We need a protected way for wires through the middle of a robot joint. It turns with the joint's output at up to 25 rpm, while the hollow motor shaft round it runs at up to 3,000 rpm.

Measure from the outer face of the output's wire hub:

- Hub: 11 mm bore from 0 to 8 mm, with a flat end face.
- Motor shaft: 13 mm bore from 16.3 to 134.3 mm.
- Ball bearing 10 × 15 × 4 in the shaft's tail, from 134.3 to 138.3 mm. It steadies the part's far end.
- Encoder ring with a 10 mm bore, from 143.9 to 151.4 mm, held by an M3 set screw. It reads the output angle and must come off for service.

Two wires of 3.3 mm and two of 1.2 mm pass through. Your part goes in from the hub's end. There is no load beyond the wires' drag. We use 200 a year.

The wires need a smooth bore, and the shaft leaves 13 mm. I make the tube 12 mm outside and 8 inside. That clears the spinning shaft by 0.5 mm all round, and the two thick wires, 6.6 mm side by side, still pass.

It is turned from stainless 304, which won't rust where nobody can see it. All diameters are turned true to one axis, because the encoder ring reads the joint's angle from this part.

The foot is 11.04 mm for 8 mm of length, a press fit in the hub, and the step to 12 mm stops it on the hub's end face. From 133 mm the tube drops to a 9.98 mm journal that slides through the bearing and takes the encoder ring. The journal is the smallest diameter and lies at the far end, so the tube goes in from the hub's side. Its wall is still 1 mm under the set screw. The bore's edges are chamfered at both ends to spare the insulation. Overall length is 151 mm.

The part in build123d (millimetres):

```python
"""Wire tube L."""

from math import radians, tan
from types import SimpleNamespace
from build123d import *

def turned(profile, mode=Mode.ADD):
    """Revolves a closed (radius, z) outline about Z."""
    with BuildSketch(Plane.XZ) as half:
        Polygon(*profile, align=None)
    revolve(half.sketch, Axis.Z, mode=mode)


RIM_SLANT = 15
LAND = 1.5
WIRE_TUBE_D = 12
WIRE_TUBE_WALL = 2
WIRE_TUBE_FOOT = 11
TUBE_BEARING = (10, 15, 4)
WIRE_HEAD_T = 2
WIRE_HUB_L = 6
WIRE_SEAT = -0.8
STANDOFF_LOW = 15
BOARD_T = 1.6
STAR_T = 2
STAR_RISE = 3.8
FRICTION_T = 1.5
CIRCLIP_T = 1.2
GUARD_GAP = 1.2
FLANGE_SPIGOT = 4.5
CARRIER_SUNK = 3.2
CARRIER_L = 10.5
SEAL_DEPTH = 7.3
BEARING_SHOULDER = 1.8
BAND_T = 1.5
O_RING_CORD = 1.5
OUTPUT_HUB = (18, 4.5)
ENCODER_T = 3


def joint_size(**given):
    """One size of joint module. Its output end lies on z = 0 and its side face looks along +x."""
    j = SimpleNamespace(**given)
    j.neck_d, j.lip_d, j.pilot_d = j.od - 2, j.od - 2 * BAND_T, j.output_d + 2
    j.rim_high = j.side_z + j.neck_d / 2 + 4
    j.rim = Pos(0, 0, j.rim_high - j.od / 2 * tan(radians(RIM_SLANT))) * Rot(0, -RIM_SLANT, 0)
    j.output_z = j.hub - j.flange
    j.link_band = j.lip + j.link_groove + LAND
    j.wave_z = j.output_z + FLANGE_SPIGOT + 1
    j.front_z = j.seat_z + CARRIER_SUNK
    j.shoulder_z = j.front_z + j.bearing[2]
    j.floor_z = j.shoulder_z + BEARING_SHOULDER
    j.seal_z = j.front_z - CARRIER_L + SEAL_DEPTH
    j.carrier_d = j.carrier_pcd + 9
    j.stack_z = j.floor_z + 1 + j.overhang
    j.shield_z = j.stack_z + j.stack + j.overhang + 2
    j.shield_t = j.bearing[2] + 2
    j.deck_z = j.shield_z + j.shield_t
    j.star_z = j.deck_z + STAR_RISE
    j.spring_z = j.star_z - FRICTION_T - j.spring_h
    j.clip_z = j.star_z + STAR_T + FRICTION_T
    j.tail_z = j.clip_z + CIRCLIP_T + ENCODER_T
    j.board_z = j.deck_z + STANDOFF_LOW
    j.ring_z = j.board_z + BOARD_T + 0.5
    j.cap_seat_z = j.deck_z + j.standoff
    j.star_r = j.solenoid_r + 3
    j.guard = Pos(j.star_r + GUARD_GAP, 0, 0)
    j.top_z = j.side_z + j.crown
    j.channel_x = (j.stator_d + j.shield_d) / 4
    j.o_ring = j.reducer_pcd - j.m - 3 - 2 * O_RING_CORD
    return j


LARGE = joint_size(
    tag="L", od=148, side_z=82, side_x=97, flange=18, crown=92, crown_r=12, blend=6,
    lip=6, hub=8, key_m=6, key_pcd=129, key_hole=12.5, key_l=20, key_washer=(11, 1.6), lock_m=3, lock_l=16, link_groove=9,
    frame=32, reducer_d=142, reducer_z=6, seat_z=34, reducer_pcd=132, m=5, reducer_l=40, output_d=110, output_pcd=98, output_l=16, spline_d=84, wave_t=15,
    bearing_name="6005", bearing=(25, 47, 12), nose_d=22, stator_d=115, stack=25, overhang=6.5, stator_rim=2.8, gap_d=87, magnet_bore=72, slots=24,
    shield_d=140, shield_m=5, shield_l=25, channel_d=9, solenoid_r=34, standoff_pcd=90, standoff=55, board_d=102, encoder_d=32,
    seal=(25, 40, 7), carrier_pcd=58, mouth_d=140, guarded=False,
    flats=20, clutch_d=36, spring_t=1, spring_h=1.4,  # slips at 3.8 N m
    lead_d=2.6, ratio=120, rated=280, peak=459, speed=150)


def wire_tube_profile(j):
    """From the hub's outer face: the foot that is pressed in to its shoulder, the plain tube, the journal."""
    root = WIRE_SEAT - WIRE_HEAD_T - j.flange
    way, foot, journal = WIRE_TUBE_D / 2 - WIRE_TUBE_WALL, WIRE_TUBE_FOOT / 2 + 0.02, TUBE_BEARING[0] / 2 - 0.01
    shoulder, neck, top = WIRE_HEAD_T + WIRE_HUB_L, round(j.tail_z - TUBE_BEARING[2] - 1 - root), round(j.ring_z + ENCODER_T + OUTPUT_HUB[1] - root)
    return [(way, 0.4), (way + 0.4, 0), (foot - 0.4, 0), (foot, 0.4), (foot, shoulder), (WIRE_TUBE_D / 2, shoulder), (WIRE_TUBE_D / 2, neck), (journal, neck),
            (journal, top - 0.6), (journal - 0.3, top), (way + 0.3, top), (way, top - 0.3)]


j = LARGE

with BuildPart() as tube:
    turned(wire_tube_profile(j))

result = tube.part
```
